- The deck of a small hydraulic toy lift, on which a child stands a 50 g load, up to 20 mm off the middle.
- Deck area: at least 55 × 55 mm. Width limit: 75 mm.
- Datum: deck centre, x across, y to the rear. Two upright rails carry it from below. Their tabs, 10 mm long in y, 2 mm thick and 1.7 mm high, stand at x ±21, y ±15.
- A 2 mm screw with a 3.8 mm head goes down into each front tab and must clamp the deck to the rail.
- Weight matters: each gram lifted costs 0.05 N of a pull that has almost nothing to spare.
- Fingers touch every edge. Water gets spilt.
- 50,000 a year.

With so little pull in hand, the deck should be as thin as its joints allow. I use 2 mm plywood with water-resistant glue, laser-cut, wiped free of soot and then lacquered thinly on faces and edges with a toy-safe lacquer. Left bare, it would soak up spilt water, swell and grow heavier. At 30 g/m² dry, the lacquer adds about 0.3 g, which costs 0.01 N of the pull. Bending is no concern: 0.5 N midway between rails 42 mm apart gives 5 N·mm, about 0.1 MPa over the deck's length. The 1.7 mm tabs set the thickness, since the screw heads must bear on the deck and not on the tabs.

The outline is 63 × 66 mm, above the area asked for and inside the width limit, with 3 mm corner radii for fingers.

Four mortises of 10.2 × 2.2 mm give the tabs 0.2 mm of play. The front two also pass the screws. Their 3.8 mm heads overlap the wood by 0.8 mm on each side and stand proud of the deck, so a wide flat load has only the 46 mm behind them. Countersinking a 2 mm sheet would leave little to clamp.

CAD program (FreeCAD, mm):

```python
"""Platform."""

import FreeCAD as App
import Part
from FreeCAD import Vector

T = 2  # sheet thickness
PLAY = 0.2  # of a tab in its mortise
TAB = 10  # length of every tab
RAIL_X = 21
RAIL_TAB_Y = 15  # tabs, each way from the middle
DECK_W, DECK_L, DECK_R = 63, 66, 3
MORTISE_L, MORTISE_W = TAB + PLAY, T + PLAY

platform = Part.makeBox(DECK_W, DECK_L, T, Vector(-DECK_W / 2, -DECK_L / 2, 0))
corners = [
    e
    for e in platform.Edges
    if abs(e.Vertexes[0].Z - e.Vertexes[1].Z) > T / 2
]
platform = platform.makeFillet(DECK_R, corners)

mortises = [
    Part.makeBox(
        MORTISE_W,
        MORTISE_L,
        T + 2,
        Vector(x - MORTISE_W / 2, y - MORTISE_L / 2, -1),
    )
    for x in (-RAIL_X, RAIL_X)
    for y in (-RAIL_TAB_Y, RAIL_TAB_Y)
]
platform = platform.cut(mortises)

result = platform
Part.show(result)
```
